One hand works a valve with this lever, pushing 270 N at 252 mm from the stem's axis, and nothing may reach beyond 325 mm. Heights are from the stem's shoulder, on which it sits: the stem's flat head, 14 mm across flats on 18 mm, goes up to 28 mm and takes an M6 screw and washer. Below the grip hangs a latch blade 4 mm thick, on a 5 mm pin 99 mm out and 4 mm up; its tail reaches 290 mm out and is squeezed up into the grip against a spring 12.5 mm across, centred 128.5 mm out with its top at 37 mm. The latch's nose locks into a fixed notch plate, over which the lever turns: the plate's top is 1 mm below the shoulder, it reaches 69 mm out, and two bolt heads centred 35 mm out stand up to 4.3 mm above the shoulder. A padlock's 6 mm shackle must pass 80.5 mm out and 6 mm up, to block the latch. It lives outdoors, and 3,000 are needed each year.

Ductile iron, sand cast on its side over a core, gives grip, cheeks and the hollow for the latch in one piece. It is powder coated against rain, with the socket and the latch's slot masked to keep their fits, and then greased.

The grip is 24 mm wide and 19.5 mm high, with a channel 14 mm wide underneath for the tail. Its roof stops the squeeze. Beside the eye, 25 × 12.5 mm of iron carries 270 N × 234 mm at about 50 MPa, so casting sets the walls, not strength. The grip ends 291 mm out.

The eye is 32 mm across, 7 mm of wall round the socket. The socket runs right through, so it can be broached, and the eye stands 0.5 mm above the stem's end, so the washer clamps it.

Near the pivot the hollow closes to a milled slot of 4.4 mm, which guides the blade with 0.2 mm a side. A lug beside the blade has a 7 mm hole for the shackle. A 13 mm pocket in the roof seats the spring.

The part in FreeCAD (millimetres):

```python
"""Lever. The stem's axis is y and the grip points along -x; the stem's shoulder, the brief's zero for heights, is at y = 159."""

from math import cos, radians, tan

import FreeCAD as App
import Part
from FreeCAD import Vector

DRAFT = 1.5
DRIVE_D = 18
FLATS = 14
SHOULDER_Y = 159
PIVOT, PIVOT_D, PADLOCK, PADLOCK_D = (-99, 163), 5, (-80.5, 165), 9.5
LOCK_HOLE, LOCK_LINE = 7, [(-100, 179), (-100, 161), (-84, 158), (-73.5, 158), (-73.5, 179)]
EYE_D, EYE_TOP, EYE_CHAMFER = 32, 187.5, 1
LEVER_W, UNDER_Y, LEVER_CORNER, LEVER_EDGE = 25, 173.5, 3.5, 1.5
BACK_LINE = [(-8, UNDER_Y), (-8, 186), (-18, 186), (-36, 193.5), (-103, 197.5), (-106, 188), (-116, 184)]
CHEEK_LINE = [(-116, 176), (-104.5, 155.5), (-77, 155), (-66, UNDER_Y)]
EAR_LINE = [(-116, 176), (-111, 162), (-104, 157), (-96, 157), (-86, UNDER_Y)]
GUIDE_LINE = [(-110, 200), (-110, 172), (-103.5, 158), (-95.5, 158), (-87.5, 174.5), (-74, 174.5), (-74, 200)]
GRIP_ROOT, GRIP_RISE, GRIP_L, GRIP_W, GRIP_H, GRIP_R = (-98, 176), 6.5, 194, 24, 19.5, 9
CHANNEL_W = 14
CHANNEL_H, CHANNEL_END, CHANNEL_R, SLOT_W = 14.5, -40, 4, 4.4
SLOT_Y = 183
SPRING_X = -128.5
SPRING_Y = 172
SPRING_L = 24
POCKET_D = 13
GRIP = App.Placement(Vector(*GRIP_ROOT, 0), App.Rotation(Vector(0, 0, 1), -GRIP_RISE))
Y = Vector(0, 1, 0)
Z = Vector(0, 0, 1)


def rounded(points, radii, inset=0, z=0):
    """A polygon with round corners at height z, its points counterclockwise, moved inwards by inset."""

    def inward(along):
        return Vector(-along.y, along.x, 0).normalize() * inset

    points = [Vector(*point, z) for point in points]
    corners = []
    for i, (corner, radius) in enumerate(zip(points, radii)):
        before = (corner - points[i - 1]).normalize()
        after = (points[(i + 1) % len(points)] - corner).normalize()
        half_turn = before.getAngle(after) / 2
        reach = radius * tan(half_turn)
        middle = corner + (after - before).normalize() * (radius / cos(half_turn) - radius)
        corners.append((
            corner - before * reach + inward(before),
            middle + inward(before + after),
            corner + after * reach + inward(after),
        ))

    edges = []
    for i, (start, middle, end) in enumerate(corners):
        edges.append(Part.LineSegment(corners[i - 1][2], start).toShape())
        if radii[i] > 0:
            edges.append(Part.Arc(start, middle, end).toShape())
    return Part.Wire(edges)


def drafted(points, radius, height, edge=0, base=0):
    """A block that stands on z = base and narrows upwards, with its top edges rounded by edge."""
    radii = [radius] * len(points)
    bottom = rounded(points, radii, 0, base)
    top = rounded(points, radii, height * tan(radians(DRAFT)), base + height)
    block = Part.makeLoft([bottom, top], True, True)
    if edge > 0:
        top_face = max(block.Faces, key=lambda face: face.CenterOfMass.z)
        block = block.makeFillet(edge, top_face.Edges)
    return block


def edges_within(shape, box):
    """The edges whose centres lie in the box."""
    return [edge for edge in shape.Edges if box.isInside(edge.CenterOfMass)]


def drive_socket():
    """The socket that takes a flat head, its flats along x."""
    height = EYE_TOP - SHOULDER_Y
    bore = Part.makeCylinder(DRIVE_D / 2, height, Vector(0, SHOULDER_Y, 0), Y)
    return bore.common(
        Part.makeBox(2 * DRIVE_D, height, FLATS, Vector(-DRIVE_D, SHOULDER_Y, -FLATS / 2))
    )


def channel_block(line):
    """A block that stands on the channel's far wall and narrows towards z = 0."""
    return drafted(line, CHANNEL_R, CHANNEL_W / 2, base=-CHANNEL_W / 2)


def lock_lug():
    """Holds the padlock's shackle on the far side of the latch"""
    return channel_block(LOCK_LINE)


def lever_core():
    """The room in the lever's underside and between its cheeks, less the block that guides the latch and the padlock's lug."""
    tip, root = (
        GRIP.multVec(Vector(x, CHANNEL_H, 0))
        for x in (-GRIP_L - 20, CHANNEL_END - GRIP_ROOT[0])
    )
    outline = [(tip.x, tip.y), (tip.x, tip.y - 40), (root.x, root.y - 45), (root.x, root.y)]
    # the rim of the guide's opening, without the seams down its walls
    guide_rim = App.BoundBox(
        GUIDE_LINE[0][0] - 1, 150, 4, GUIDE_LINE[-1][0] + 1, 200, CHANNEL_W / 2 + 1
    )
    half = drafted(outline, 6, CHANNEL_W / 2, CHANNEL_R)
    half = half.cut(channel_block(GUIDE_LINE).mirror(Vector(), Z))
    half = half.makeFillet(2, edges_within(half, guide_rim))
    return half.fuse(half.mirror(Vector(), Z)).cut(lock_lug())


def lever_grip():
    """The grip, lying along -x from its root, with a drafted end."""
    lean = GRIP_W / 2 * tan(radians(DRAFT))
    section = rounded(
        [(0, 0), (GRIP_W / 2, lean), (GRIP_W / 2, GRIP_H - lean), (0, GRIP_H)],
        [0, LEVER_EDGE, GRIP_R, 0],
    )
    end_line = [
        (-GRIP_L - lean, -GRIP_W / 2),
        (-GRIP_L + 2 * lean, GRIP_W),
        (-GRIP_L - 2, GRIP_W),
        (-GRIP_L - 2, -GRIP_W / 2),
    ]
    end_points = [Vector(x, -2 * GRIP_H, z) for x, z in end_line]
    end = Part.Face(Part.makePolygon(end_points + end_points[:1])).extrude(Y * (4 * GRIP_H))

    half = Part.Face(section).extrude(Z * (GRIP_L + 1)).rotated(Vector(), Y, -90).cut(end)
    end_face = min(half.Faces, key=lambda face: face.CenterOfMass.x)
    half = half.makeFillet(1, [edge for edge in end_face.Edges if edge.CenterOfMass.z > 0.001])
    return half.fuse(half.mirror(Vector(), Z))


def lever_outside():
    """The lever's outer shape, parted at z = 0."""
    lever = lever_grip()
    lever.Placement = GRIP
    for line, side in ((CHEEK_LINE, 1), (EAR_LINE, -1)):
        half = drafted(BACK_LINE + line, LEVER_CORNER, LEVER_W / 2, LEVER_EDGE)
        if side < 0:
            half = half.mirror(Vector(), Z)
        lever = lever.fuse(half)

    # the corner between the lug's end and the ear
    lug_root = App.BoundBox(-95, 162, -CHANNEL_W / 2 - 0.1, -75, 175, -CHANNEL_W / 2 + 0.1)
    lever = lever.fuse(lock_lug())
    lever = lever.makeFillet(2, edges_within(lever, lug_root))

    eye = Part.makeCylinder(EYE_D / 2, EYE_TOP - SHOULDER_Y, Vector(0, SHOULDER_Y, 0), Y)
    eye = eye.makeChamfer(
        EYE_CHAMFER, [edge for edge in eye.Edges if isinstance(edge.Curve, Part.Circle)]
    )
    return lever.fuse(eye)


socket = drive_socket()
pivot_hole = Part.makeCylinder(PIVOT_D / 2, 2 * LEVER_W, Vector(*PIVOT, -LEVER_W))
lock_hole = Part.makeCylinder(LOCK_HOLE / 2, 2 * LEVER_W, Vector(*PADLOCK, -LEVER_W))
padlock_hole = Part.makeCylinder(PADLOCK_D / 2, LEVER_W, Vector(*PADLOCK, 0))
slot = Part.makeBox(
    GUIDE_LINE[-1][0] - GUIDE_LINE[0][0] + 2,
    30,
    SLOT_W,
    Vector(GUIDE_LINE[0][0] - 1, SLOT_Y - 30, -SLOT_W / 2),
)
spring_pocket = Part.makeCylinder(POCKET_D / 2, SPRING_L, Vector(SPRING_X, SPRING_Y, 0), Y)

lever = lever_outside().cut(lever_core())
for hole in (socket, pivot_hole, lock_hole, padlock_hole, slot, spring_pocket):
    lever = lever.cut(hole)

result = lever.removeSplitter()
Part.show(result)
```
